- Hull of an amphibious drone: a dry bay in front, a flooded bay behind. Two a year, for salt water.
- Stations run aft from the front end; 0° is right, 90° up.
- Front closure: 87.35 mm diameter to station 9.8, then 86.25. O-rings at 13.5 to 23.1. M4 radial screws at 6.5: 0, 90, 180, 280°.
- Rear closure: 86.25 mm, enters from the front, aft face at 521. O-rings at 498 to 507.5. M4 at 514.5: 0, 90, 180, 260°.
- Two boom formers, 86.25 mm and 8 thick, at 646 and 684, M4 every 90°.
- Grommets at 533: 10 mm at 90°, 15 mm at 140°. Sonar looks down at 590 through 20 mm.
- Clamps outside fit 88.9 mm; the rearmost is near station 397.
- Loads: 109 N forward on the front screws, 0.03 MPa outside, 42 N across at station 1067.

The clamps and closures ask for 88.9 mm outside and a close bore, so I saw drawn 6061 tube to 690 mm and hone it to 86.4. The 86.25 mm spigots then have 0.15 mm of play.

The rear closure needs a stop. I leave a 3 mm band at 85.5 mm bore from station 521, and hone up to it from both ends.

O-rings pushed past screw holes get cut. The front mouth is therefore bored to 87.5 for 10 mm, and a 2 mm cone behind it squeezes the rings only after the holes. That leaves 0.7 mm of wall at the screws. The thrust bears there with 109 / (4 x 4 x 0.7) = 10 MPa, which is little.

The tail's 42 N gives 28 N m at a clamp near station 397, or 4 MPa. The aft mouth opens slightly to lead the formers in. An 8 mm drain below and a 3 mm vent above serve the wet bay. Paint protects the outside.

The part in FreeCAD (millimetres):

```python
"""Fuselage tube."""

import math
import FreeCAD as App
import Part
from FreeCAD import Vector

CLEAR = {2: 2.2, 3: 3.4, 4: 4.5}
TUBE_D, TUBE_BORE, TUBE_LENGTH = 88.9, 86.4, 690
TUBE_R, BORE_R = TUBE_D / 2, TUBE_BORE / 2
RADIAL_ANGLES = (0, 90, 180, 270)
KEYED_ANGLES = (0, 90, 180, 280)  # the lowest screw stands aside, so that a bulkhead fits one way round only
BULKHEAD_SCREW_AT = 6.5
LEAD_IN = 2
RELIEF_D, RELIEF_LENGTH = 87.5, 10  # wider than the O-rings, which pass the screw holes untouched and are squeezed on the cone behind them
AFT_MOUTH = 0.4  # leads the boom formers into the tube
REAR_BULKHEAD_AT, STOP_BORE, STOP_LENGTH = 521, 85.5, 3  # it stops on a band of the bore that is left as drawn
GROMMET_AT, GROMMET_HOLES, GROMMET_ANGLES = 533, (10, 15), (90, 140)  # for the antenna and for the wing loom, whose plug passes the hole
VENT_AT, VENT_D = 605, 3
DRAIN_AT, DRAIN_D = 530, 8
SONAR_AT = 590
SONAR_WINDOW = 20
FORMER_STATIONS = (646, 684)


def polar(radius, angle):
    return Vector(radius * math.cos(math.radians(angle)), radius * math.sin(math.radians(angle)), 0)


def radial_hole(diameter, angle, station, depth=5):
    """A cutter through the wall, square to the tube's axis."""
    start = polar(TUBE_R - depth, angle) + Vector(0, 0, station)
    return Part.makeCylinder(diameter / 2, 2 * depth, start, polar(1, angle))


TUBE_SCREWS = {  # station: angles from the right side
    BULKHEAD_SCREW_AT: KEYED_ANGLES,
    REAR_BULKHEAD_AT - BULKHEAD_SCREW_AT: [180 - angle for angle in KEYED_ANGLES],
    **{station: RADIAL_ANGLES for station in FORMER_STATIONS},
}
TUBE_HOLES = [  # diameter, angle, station
    *[(CLEAR[4], angle, station) for station, angles in TUBE_SCREWS.items() for angle in angles],
    *[(size, angle, GROMMET_AT) for size, angle in zip(GROMMET_HOLES, GROMMET_ANGLES)],
    (VENT_D, 90, VENT_AT), (DRAIN_D, 270, DRAIN_AT), (SONAR_WINDOW, 270, SONAR_AT),
]

# half section of the wall: radius, height
section = [
    (RELIEF_D / 2, 0),
    (RELIEF_D / 2, RELIEF_LENGTH),
    (BORE_R, RELIEF_LENGTH + LEAD_IN),
    (BORE_R, REAR_BULKHEAD_AT),
    (STOP_BORE / 2, REAR_BULKHEAD_AT),
    (STOP_BORE / 2, REAR_BULKHEAD_AT + STOP_LENGTH),
    (BORE_R, REAR_BULKHEAD_AT + STOP_LENGTH),
    (BORE_R, TUBE_LENGTH - LEAD_IN),
    (BORE_R + AFT_MOUTH, TUBE_LENGTH),
    (TUBE_R, TUBE_LENGTH),
    (TUBE_R, 0),
]
points = [Vector(r, 0, z) for r, z in section]
profile = Part.Face(Part.makePolygon(points + points[:1]))
tube = profile.revolve(Vector(0, 0, 0), Vector(0, 0, 1), 360)

for size, angle, station in TUBE_HOLES:
    tube = tube.cut(radial_hole(size, angle, station))

result = tube
Part.show(result)
```
